A spray head hangs below a crop-spraying drone's arm between two of these plates, 30 mm apart. Depths are below the arm's underside; the datum line is the motor's axis.

- At the top, a block offers M3 threads 5 mm below the arm, one on the axis and one 30 mm toward the hub. The block runs from 38 mm inboard to 17 mm outboard and is 10 mm high.
- Round spacers, 7 mm across with M3 ends, join the plates on the axis at depths of 18 and 114 mm.
- The spray head's lug is 14 mm wide, with M3 inserts on the axis at 196 and 206 mm. Its body, 29 mm across, starts at 212 mm.
- Lance and head weigh 0.2 kg and see 3 g. They also get knocked in handling.
- The rotor blows straight down on them, with spray about.
- Make 800 a year.

A flat plate reaches all six fixing points, so it is laser cut from 2.5 mm sheet, then tumbled and anodised. I choose 7075-T6, which springs back from knocks that would leave 6061 bent.

The stem is 14 mm wide, the same as the head's lug, and ends at 212 mm where the head's body starts. At the top it widens into a gusset that reaches 38 mm inboard, to take the second screw. With 30 mm between them, the two top screws hold the lance against swinging along the arm.

Slots 5 mm wide lighten the stem between its screw holes. At a slot, the plate keeps a section modulus of about 78 mm³. A 6 N load at the lower end makes 1.3 N m, shared by two plates: about 8 MPa. All screw holes are 3.4 mm for M3.

The part in CadQuery (millimetres):

```python
"""Lance plate."""

import cadquery as cq

CLEAR = {3: 3.4, 4: 4.5, 5: 5.5}  # clearance holes, ISO 273 medium
LANCE_T = 2.5
LANCE_W = 14
LANCE_L = 212
GUSSET = 38
BLOCK_H = 10
BLOCK_SCREWS, LANCE_SPACERS, LUG_SCREWS = (-30, 0), (18, 114), (196, 206)
LANCE_SLOTS, LANCE_EYES, LANCE_SLOT_W = ((28, 82), (97, 107), (121, 131), (146, 188)), (90, 138), 5


half = LANCE_W / 2
# anticlockwise corners (x, y, radius)
corners = [
    (-GUSSET, 0, 1),
    (-GUSSET, -BLOCK_H, 3),
    (-half, -30, 8),
    (-half, -LANCE_L, 3),
    (half, -LANCE_L, 3),
    (half, -24, 10),
    (half + 5, -BLOCK_H, 4),
    (half + 5, 0, 1),
]
plate = cq.Workplane("XY").polyline([(x, y) for x, y, _ in corners]).close().extrude(LANCE_T)
for x, y, radius in corners:
    plate = plate.edges("|Z").edges(cq.selectors.NearestToPointSelector((x, y, LANCE_T / 2))).fillet(radius)

screws = [(x, -BLOCK_H / 2) for x in BLOCK_SCREWS] + [(0, -z) for z in LANCE_SPACERS + LUG_SCREWS]
plate = plate.pushPoints(screws).circle(CLEAR[3] / 2).cutBlind(LANCE_T)
for top, bottom in LANCE_SLOTS:
    plate = plate.pushPoints([(0, -(top + bottom) / 2)]).slot2D(bottom - top, LANCE_SLOT_W, 90).cutBlind(LANCE_T)
plate = plate.pushPoints([(0, -z) for z in LANCE_EYES]).circle(LANCE_SLOT_W / 2).cutBlind(LANCE_T)
plate = plate.pushPoints([(-14, -15)]).slot2D(13, 6, -35).cutBlind(LANCE_T)

result = plate
```
